- Takes 2 W from a video module in a drone's belly and spreads it over the cooling slots below.
- Plan positions from midway between the module's own two screws; depths down from its chips' face.
- Chips lie between x -8 and 12, y -9 and 9. A soft thermal pad, 18 x 16 x 0.75 mm, centred at x 2, goes on them and should be squeezed to 0.5 mm.
- Two body bosses for 1.7 mm screws stand at (0, ±21), their tips at depth 0.5.
- The belly's inner floor is at depth 3.0, with slots over a 24 x 30 mm area; air must pass above it.
- The module's own screws at (-14, 13) and (14, -13) must stay reachable with a driver.
- 30,000 pieces a year.

The bosses already set the height: a flat plate lying on their tips squeezes the pad to 0.5 mm. So no bends are needed, and one stroke of a compound die cuts outline and holes together. Aluminium 5052 conducts well, stamps cleanly and needs no coating here.

At 0.8 mm thick the plate leaves 1.7 mm above the belly's floor for air. It measures 34 x 50 mm: a broad middle over the chips and slots, and two tongues 8 mm wide that reach the screws, with 2 mm holes.

Two opposite corners are cut away, so a driver reaches the module's own screws past the plate. The outline looks the same after half a turn, and the plate can therefore go in either way round.

The model, in CadQuery:

```python
"""Heat spreader. x and y from midway between the module's own two screws, but VIDEO_AT and SPREADER_SCREWS in the drone's axes; z points up from the plate's lower face, which lies at depth 1.3."""

import cadquery as cq

SMALL_CLEAR = 2.0
VIDEO_AT = (-5, 32, 20)
SPREADER_T = 0.8
SPREADER_SCREWS = [(-5, 53), (-5, 11)]


def on_board(spots, at):
    return [(x - at[0], y - at[1]) for x, y in spots]


# x, y and corner radius
SPREADER = [(-17, -12, 2), (-4, -17, 1), (-4, -25, 3), (4, -25, 3), (4, -17, 1), (9, -9, 2), (17, -7, 2), (17, 12, 2), (4, 17, 1), (4, 25, 3), (-4, 25, 3), (-4, 17, 1), (-9, 9, 2), (-17, 7, 2)]

part = cq.Workplane("XY").polyline([(x, y) for x, y, _ in SPREADER]).close().extrude(SPREADER_T)
for x, y, radius in SPREADER:
    part = part.edges(cq.selectors.NearestToPointSelector((x, y, SPREADER_T / 2))).fillet(radius)

result = (
    part.faces(">Z")
    .workplane(origin=(0, 0, 0))
    .pushPoints(on_board(SPREADER_SCREWS, VIDEO_AT))
    .hole(SMALL_CLEAR)
)
```
